The plate carries a bag gripper under a robot's flange. From the flange's axis, two 60 mm wide slotted rails lie beneath it along y at x = ±190 mm, take M8 slot nuts, and can each pull down with 2 kN in a fast swing; above it sits a round adapter with an 80 mm spigot 6 mm long, eleven M10 screws at 30° steps on a 125 mm circle, and a 10 mm pin at 0° that stands out 9 mm and must not fall through. A 147 mm steel ring lies under the screw heads, cables pass down the middle, and two small clamps hang below at y = ±98 on pairs of M6 screws 26 mm apart, across x at +98 and along y at −98. Every gram counts as payload; 300 a year.

Weight settles the material: 6061-T6 plate, 15 mm thick, 440 x 240 mm, so that it covers both rails to their outer edges.

The outline is laser cut, but the laser is too coarse for the fit to the spigot. The middle is cut small and then bored to 80 mm. Eleven clearance holes take the M10 screws. The pin's hole is blind and 9 mm deep, so the plate itself keeps the pin in.

Each rail has four M8 screws spread over 192 mm, which stops it from twisting on the plate. Between rail and ring, a window of 66 x 170 mm on each side takes out 0.9 kg in all. The two 35 mm strips left beside a window carry 2 kN × 102 mm = 204 N m. With a section modulus of 2,625 mm³ that is 78 MPa, under a third of yield.

The clamps' M6 threads go right through. Edges have 0.5 mm chamfers, and the plate is anodised.

The model, in CadQuery:

```python
"""Gripper plate."""

import math
import cadquery as cq

LEAD_IN = 0.6
CLEAR = {8: 9, 10: 11}  # ISO 273 medium
PLATE_EDGE = 0.5
TOOL_RING_ACROSS, TOOL_RING_COUNT, TOOL_RING_THREAD = 125, 12, 10  # ISO 9409-1-125-6-M10, with five more threads between its six
TOOL_PILOT, TOOL_PIN = 80, 10
CLAMP_SPAN = 26
PLATE_W = 240
PLATE_T = 15
RAIL = 60
RAIL_X = 190
TOOL_CLAMP_Y = 98


def circle(across, count):
    return [
        (across / 2 * math.cos(2 * math.pi * k / count), across / 2 * math.sin(2 * math.pi * k / count))
        for k in range(count)
    ]


TOOL_PIN_AT, *TOOL_SCREWS = circle(TOOL_RING_ACROSS, TOOL_RING_COUNT)
PLATE_SCREWS = [(x, y) for x in (-RAIL_X, RAIL_X) for y in (-96, -32, 32, 96)]
CLAMP_SCREWS = [
    (-CLAMP_SPAN / 2, TOOL_CLAMP_Y),
    (CLAMP_SPAN / 2, TOOL_CLAMP_Y),
    (0, -TOOL_CLAMP_Y - CLAMP_SPAN / 2),
    (0, -TOOL_CLAMP_Y + CLAMP_SPAN / 2),
]

windows = (
    cq.Workplane("XY")
    .pushPoints([(-121, 0), (121, 0)])
    .rect(66, 170)
    .extrude(PLATE_T)
    .edges("|Z")
    .fillet(20)
)

plate = (
    cq.Workplane("XY")
    .rect(2 * RAIL_X + RAIL, PLATE_W)
    .extrude(PLATE_T)
    .edges("|Z")
    .fillet(12)
    .cut(windows)
    .faces("|Z")
    .edges()
    .chamfer(PLATE_EDGE)
)

# Pilot bore with its lead-in
plate = (
    plate.faces(">Z")
    .workplane(origin=(0, 0, PLATE_T))
    .hole(TOOL_PILOT)
    .faces(">Z")
    .edges(cq.selectors.RadiusNthSelector(-1))
    .chamfer(LEAD_IN)
)

# Screw holes
plate = (
    plate.faces(">Z")
    .workplane(origin=(0, 0, PLATE_T))
    .pushPoints(PLATE_SCREWS)
    .hole(CLEAR[8])
    .pushPoints(TOOL_SCREWS)
    .hole(CLEAR[TOOL_RING_THREAD])
    .pushPoints(CLAMP_SCREWS)
    .hole(6)
)

# Blind pin hole with its drill point
pin_d = TOOL_PIN + 0.1
pin_hole = (
    cq.Workplane("XZ", origin=(*TOOL_PIN_AT, PLATE_T))
    .polyline([(0, 0), (pin_d / 2, 0), (pin_d / 2, -9), (0, -9 - 0.18 * pin_d)])
    .close()
    .revolve(360, (0, 0, 0), (0, 1, 0))
)

result = plate.cut(pin_hole)
```
